- Needed: 3,000 a year, for a portable rebar bender used outdoors in dust, 500 bends a day.
- Job: hold the bar against the ram and carry the thrust back to the cylinder, 80 kN at peak.
- Datum: ram axis; x=0 at the nose, rearward; z up. Floor at z=-63.
- Bar: 8 to 22 mm, up to 25 across ribs, laid in from the side; underside at z=-18.5; inside bend radius 13.
- Fork: tips at x=69.5, back at x=161, moving 60 forward. Its arms pass on both sides, over 60 apart. Its slide, 34 wide, runs at z=-23.3 between x=156 and 67.
- Rod: 28 mm; wiper 36x4, seal 36x5.7, bush 32x15.
- Return springs: 58 mm outside, 38.5 inside, round the rod.
- Cylinder: face at x=224, mouth 72 mm, 3.3 deep; O-ring 73x2; eleven M8 on a 90 mm circle, 1/14 of it apart from the top, the lowest three places left out.
- Piston: stops on the frame's spigot at x=226.5, after its 60 mm.
- Handle bracket: underneath at z=-54, two M6 at x=180, 24 apart.

The frame reaches under the bar and up in front of it, so the thrust bends it as well as stretching it. The worst section is where bed meets neck, 56 x 34.5 mm, with its middle 40.75 mm below the axis. There 80 kN gives 293 MPa of bending and 41 MPa of tension. A welded frame would have its seam at that corner, so I drop forge 42CrMo4 in one piece, harden it to 45 HRC and round the corner to 8 mm.

The post's face at x = 42.5 leaves 27 mm before the fork's tips, and a ribbed 22 mm bar drops in. Its 5 mm root radius ends level with the bar's underside.

Pockets 15 mm deep lighten the bed's flanks about 46 mm below the axis, where bending and tension cancel.

The springs sit round the bush's boss, 12 mm ahead of its end, which saves that much length. Flange, spigot and gland are turned in one chucking, so rod and cylinder line up. The bed's top, the post's top and the neck's front have no draft, and the fork's slide clears the bed by only 0.2 mm, so these faces are milled, not left as forged.

The model, in CadQuery:

```python
"""Hook frame. Drop forging with turned flange and gland. Origin on the axis at the nose."""

from math import cos, dist, radians, sin, tan
import cadquery as cq

AXIS_Z = 63
X_NECK = 165
X_HANDLE = 168
X_FLANGE = 208
X_CYLINDER = 224
BED_W, BED_TOP, BED_END, KEEL_STEP, NOSE_R = 56, -23.5, 157, -58, 46
POST_L, POST_W, POST_TOP = 42.5, 32, 13
POST_ROOT_R, BED_EDGE, BILGE_R, FORGE_DRAFT = 5, 3, 5, 3
GULLET_R = 8  # between bed and neck, where the frame is stressed most
POST_PLAN = [(-12, -POST_W / 2 - 2), (POST_L, -12, 13), (POST_L, 12, 13), (-12, POST_W / 2 + 2)]
KEEL_BOTTOM, KEEL_CORNER, KEEL_KNEE, KEEL_END, NECK_BAND = -54, 2, 180, -42, 9
X_KEEL_SEAT = X_NECK + 6  # the bracket's seat begins behind the gullet
NECK_D, NECK_ROOT_D, NECK_BLEND, FLANGE_D = 59, 72, 25, 105
FLANK_POCKETS = ([(13, -38, 2.2), (42.5, -38, 3), (42.5, -49.5, 3), (32, -48.5, 14)], [(57.5, -39, 3), (121.5, -39, 5.5), (121.5, -50.5, 5.5), (57.5, -50.5, 3)])
FLANK_POCKET, POCKET_DRAFT, POCKET_EDGE, FLANGE_ROOT_R, FLANGE_EDGE = 15, 10, 2, 0.5, 0.5
BOLT_R = 45
BOLT_PITCH = 360 / 14
BOLT_ANGLES = [k * BOLT_PITCH for k in range(-5, 6)]  # the keel stands before the lowest three places
BRACKET_X = X_HANDLE - 1
BRACKET_SCREWS, BRACKET_THREAD = [(BRACKET_X + 13, y) for y in (-12, 12)], 12
ROD_D = 28
SPIGOT_D, SPIGOT_L, FLANGE_SEAL_D, FLANGE_SEAL_W, FLANGE_SEAL_T = 72, 2.5, 73, 3, 1.5
SPRING_HUB_D = 38
RECESS_CORNER = 1
SPRING_POCKET_D, X_ROD_SEAL, X_BUSH, X_SPRING, X_BUSH_END = 59.5, X_NECK + 6.5, X_NECK + 14, X_NECK + 17, X_NECK + 29
ROD_FIT = 0.02
GLAND_D = 36
GLAND_L = 6.3
WIPER_L = 4
BUSH_D = 32
PIN_FIT = 0.02  # off the radius of the bush's seat, for its press fit
X, Y, Z = cq.Vector(1, 0, 0), cq.Vector(0, 1, 0), cq.Vector(0, 0, 1)
PITCH = {4: 0.7, 5: 0.8, 6: 1, 8: 1.25, 10: 1}
CLEARANCE = {4: 4.5, 5: 5.5, 6: 6.6, 8: 9}


def outline(points, plane="XY", offset=0.0):
    """A closed wire through (u, v) or (u, v, corner radius), ready to extrude or revolve."""
    face = cq.Face.makeFromWires(cq.Wire.makePolygon([cq.Vector(*p[:2]) for p in points], close=True))
    for p in points:
        if len(p) > 2:
            corner = min(face.Vertices(), key=lambda v: dist(v.toTuple()[:2], p[:2]))
            face = face.fillet2D(p[2], [corner])
    base = cq.Workplane(plane).workplane(offset=offset)
    return base.newObject([face.outerWire().moved(base.plane.location)]).toPending()


def drafted(points, plane, offset, length, draft):
    """A prism on the outline that narrows along the plane's normal by the draft."""
    base = outline(points, plane, offset)
    start = base.val()
    end = start.offset2D(-length * tan(radians(draft)), "intersection")[0].moved(cq.Location(base.plane.zDir * length))
    return cq.Workplane(obj=cq.Solid.makeLoft([start, end], True))


def turn_x(profile):
    """Revolves (x, radius) about X."""
    return outline(profile).revolve(360, (0, 0, 0), (1, 0, 0))


def tap(d, depth, angle=140):
    """A blind thread along Z, plain at its major diameter, over a core hole three pitches deeper."""
    core, bottom = (d - PITCH[d]) / 2, depth + 3 * PITCH[d]
    profile = [(0, 0), (d / 2, 0), (d / 2, depth), (core, depth), (core, bottom), (0, bottom + core / tan(radians(angle / 2)))]
    return outline(profile, "XZ").revolve(360, (0, 0, 0), (0, 1, 0))


def polar(r, angle):
    """y and z at an angle from the top toward +y."""
    return r * sin(radians(angle)), r * cos(radians(angle))


def level(part, axis, at):
    """The edges that lie wholly in the plane square to axis."""
    return [e for e in part.edges().vals() if all(abs(e.positionAt(t).dot(axis) - at) < 1e-4 for t in (0, 0.3, 1))]


def upright(part):
    """The faces that stand along Z, but for their draft."""
    return [f for f in part.faces().vals() if abs(f.normalAt().z) < 0.1]


def bordering(part, faces):
    """The edges where these faces meet the others."""
    edges = [e for face in faces for e in face.Edges()]
    return [e for e in part.edges().vals() if sum(e.isSame(other) for other in edges) == 1]


def bar_room():
    """The room over the bed, between post and neck."""
    room = outline([(-10, BED_TOP), (X_NECK, BED_TOP, GULLET_R), (X_NECK, NECK_D), (-10, NECK_D)], "XZ", -BED_W).extrude(2 * BED_W)
    room = room.cut(outline(POST_PLAN, "XY", -NECK_D).extrude(2 * NECK_D))
    root = [e for e in level(room, Z, BED_TOP) if 0 < e.positionAt(0.5).x < POST_L + 1]
    return room.newObject(root).fillet(POST_ROOT_R)


def frame_body():
    """Post, bed and neck of the forging, which is parted at y = 0."""
    half, front = BED_W / 2, X_NECK - GULLET_R - 1
    side_view = drafted([(-2, POST_TOP + 5), (-2, -AXIS_Z, NOSE_R), (KEEL_KNEE, -AXIS_Z, 12), (X_FLANGE - NECK_BAND - 4, KEEL_END, 7),
                         (X_FLANGE + 5, KEEL_END), (X_FLANGE + 5, 0), (BED_END, 0), (2 * POST_L, POST_TOP + 5)], "XZ", 0, half + 1, FORGE_DRAFT)
    side_view = side_view.mirror("XZ", union=True)
    frame = (
        cq.Workplane("XY", origin=(0, 0, POST_TOP))
        .moveTo(X_FLANGE, -half)
        .lineTo(half, -half)
        .threePointArc((0, 0), (half, half))
        .lineTo(X_FLANGE, half)
        .close()
        .extrude(-POST_TOP - AXIS_Z - 1)
        .intersect(side_view)
    )
    bilge = [e for e in bordering(frame, upright(frame)) if e.positionAt(0.5).z < BED_TOP and e.positionAt(0.5).x < X_FLANGE - 0.1]
    frame = frame.newObject(bilge).fillet(BILGE_R)

    frame = frame.union(turn_x([(front, 0), (front, NECK_D / 2 - 1.6), (X_FLANGE - NECK_BAND - 4, NECK_ROOT_D / 2, 40),
                                (X_FLANGE, NECK_ROOT_D / 2), (X_FLANGE, 0)]))
    blend = [e for y in (-half, half) for e in level(frame, Y, y) if BED_TOP < e.BoundingBox().zmin and e.BoundingBox().zmax < -2]
    frame = frame.newObject(blend).fillet(NECK_BLEND)

    frame = frame.cut(bar_room())
    inner = frame.faces(cq.selectors.BoxSelector((-1, -BED_W, BED_TOP - 1), (X_NECK + 1, BED_W, NECK_D), boundingbox=True)).vals()
    top = level(frame, Z, POST_TOP)
    frame = frame.newObject([e for e in bordering(frame, inner) if not any(e.isSame(t) for t in top)]).fillet(BED_EDGE)
    frame = frame.newObject(level(frame, Z, POST_TOP)).fillet(2)

    for shape in FLANK_POCKETS:
        sunk = drafted(shape, "XZ", half - FLANK_POCKET, FLANK_POCKET + 1, -POCKET_DRAFT)
        sunk = sunk.newObject(level(sunk, Y, FLANK_POCKET - half)).fillet(POCKET_EDGE)
        box = sunk.val().BoundingBox()
        frame = frame.cut(sunk).cut(sunk.mirror("XZ"))
        walls = frame.faces(cq.selectors.BoxSelector((box.xmin - 1, -half - 1, box.zmin - 1), (box.xmax + 1, half + 1, box.zmax + 1),
                                                     boundingbox=True)).vals()
        frame = frame.newObject(bordering(frame, walls)).fillet(POCKET_EDGE)
    return frame


def frame_turned():
    """The forging with its flange, spigot and gland."""
    fit, spigot_end, well = SPIGOT_D / 2 - ROD_FIT, X_CYLINDER + SPIGOT_L, SPRING_POCKET_D / 2
    frame = frame_body().union(
        turn_x([(X_FLANGE, 0), (X_FLANGE, FLANGE_D / 2), (X_CYLINDER - FLANGE_EDGE, FLANGE_D / 2), (X_CYLINDER, FLANGE_D / 2 - FLANGE_EDGE),
                (X_CYLINDER, fit), (spigot_end - 0.5, fit), (spigot_end, fit - 0.5), (spigot_end, 0)]))
    frame = frame.newObject([e for e in level(frame, X, X_FLANGE) if e.Length() < 3 * FLANGE_D]).fillet(FLANGE_ROOT_R)
    # Seats of wiper, rod seal and bush, and the pocket of the return springs
    land, gland, bush = ROD_D / 2 + 0.25, GLAND_D / 2, BUSH_D / 2 - PIN_FIT
    return frame.cut(
        turn_x([(X_NECK - 1, 0), (X_NECK - 1, gland), (X_NECK + WIPER_L, gland), (X_NECK + WIPER_L, land), (X_ROD_SEAL, land), (X_ROD_SEAL, gland),
                (X_ROD_SEAL + GLAND_L, gland), (X_ROD_SEAL + GLAND_L, land), (X_BUSH, land), (X_BUSH, bush), (X_BUSH_END - 1, bush),
                (X_BUSH_END, bush + 0.4), (X_BUSH_END, well), (spigot_end - 1, well), (spigot_end, well + 0.6), (spigot_end, 0)]))


hub, well, seal, floor = SPRING_HUB_D / 2, SPRING_POCKET_D / 2, FLANGE_SEAL_D / 2, X_CYLINDER - FLANGE_SEAL_T
frame = frame_turned()
frame = frame.newObject([max(level(frame, X, X_FLANGE), key=lambda e: e.Length())]).chamfer(FLANGE_EDGE)
frame = frame.cut(
    outline([(BED_END, -AXIS_Z), (BED_END, KEEL_STEP, KEEL_CORNER), (X_KEEL_SEAT, KEEL_STEP), (X_KEEL_SEAT, KEEL_BOTTOM, KEEL_CORNER),
             (X_FLANGE, KEEL_BOTTOM), (X_FLANGE, -AXIS_Z)], "XZ", -BED_W).extrude(2 * BED_W))
# The springs' seat round the bush's boss, and the groove of the flange's O-ring
frame = frame.cut(turn_x([(X_BUSH_END, hub), (X_SPRING, hub, RECESS_CORNER), (X_SPRING, well, RECESS_CORNER), (X_BUSH_END, well)]))
frame = frame.cut(turn_x([(X_CYLINDER, seal), (floor, seal, FLANGE_ROOT_R), (floor, seal + FLANGE_SEAL_W, FLANGE_ROOT_R),
                          (X_CYLINDER, seal + FLANGE_SEAL_W)]))
frame = frame.cut(
    cq.Workplane("YZ", origin=(X_FLANGE, 0, 0))
    .pushPoints([polar(BOLT_R, angle) for angle in BOLT_ANGLES])
    .circle(CLEARANCE[8] / 2)
    .extrude(X_CYLINDER - X_FLANGE)
)
for x, y in BRACKET_SCREWS:
    frame = frame.cut(tap(6, BRACKET_THREAD).translate((x, y, KEEL_BOTTOM)))

result = frame
```
